Inside a robot's forearm, a servomotor has to turn a long drive shaft in line with it. Take the end of the drive shaft as datum: it is 17.01 mm in diameter, with a 5 mm wide, 12 mm long key centred 13 mm in and its first bearing 461 mm in. The motor's shaft, 16.96 mm, ends 2 mm away and has a 5 mm key from 2 to 18 mm behind its tip. The connection carries peaks of about 19 N m at up to 6,600 rpm and turns inside a 35 mm bore. One side of that bore opens onto a gear wheel, 128 mm across its teeth, which turns on a parallel axis 80 mm away and lies from 12 to 28 mm beyond the datum, toward the motor. A fitter must be able to pull the motor straight out, leaving the drive shaft in place. 600 pieces a year are needed.

The drive shaft has no bearing near this end, so a rigid sleeve carries it on the motor's shaft, which the motor's pilot centres. It leaves no flexible element to wear, but it relies on the alignment of the machined seats.

One ground bore of 16.98 mm gives both fits. It is 0.03 mm tight on the drive shaft and stays there, and about 0.02 mm loose on the motor shaft, which slides out. One keyway broached right through serves both keys and keeps them in line.

The sleeve is 52 mm long and overlaps the shafts by 24 and 26 mm, so both keys are fully covered. At 28 mm outside it keeps 3.2 mm of wall over the keyway and runs 3.5 mm clear of the bore and 2 mm clear of the wheel's teeth, so it can't grow much thicker. I turn it from C45 bar.

The part in CadQuery (millimetres):

```python
"""Coupling. z = 0 is its end toward the motor; the drive shaft's end lies at z = 26."""

import cadquery as cq

GRIP = 0.012
TIGHT = 0.03
KEY = 5
KEY_WAY = 2.3
EDGE = 0.5


def hub_for(d):
    """The ground bore of a keyed hub that is pressed onto a shaft."""
    return d + GRIP - TIGHT


def hub_keyway(bore, z0, z1, width=KEY):
    return (
        cq.Workplane("XY", origin=(0, 0, z0))
        .box(bore / 2 + KEY_WAY, width, z1 - z0, centered=(False, True, False))
    )


SHAFT_D = 17
HUB_BORE = hub_for(SHAFT_D)
COUPLING_LENGTH = 52

result = (
    cq.Workplane("XY")
    .circle(28 / 2)
    .circle(HUB_BORE / 2)
    .extrude(COUPLING_LENGTH)
    .edges("%CIRCLE")
    .chamfer(EDGE)
    .cut(hub_keyway(SHAFT_D, 0, COUPLING_LENGTH))
)
```
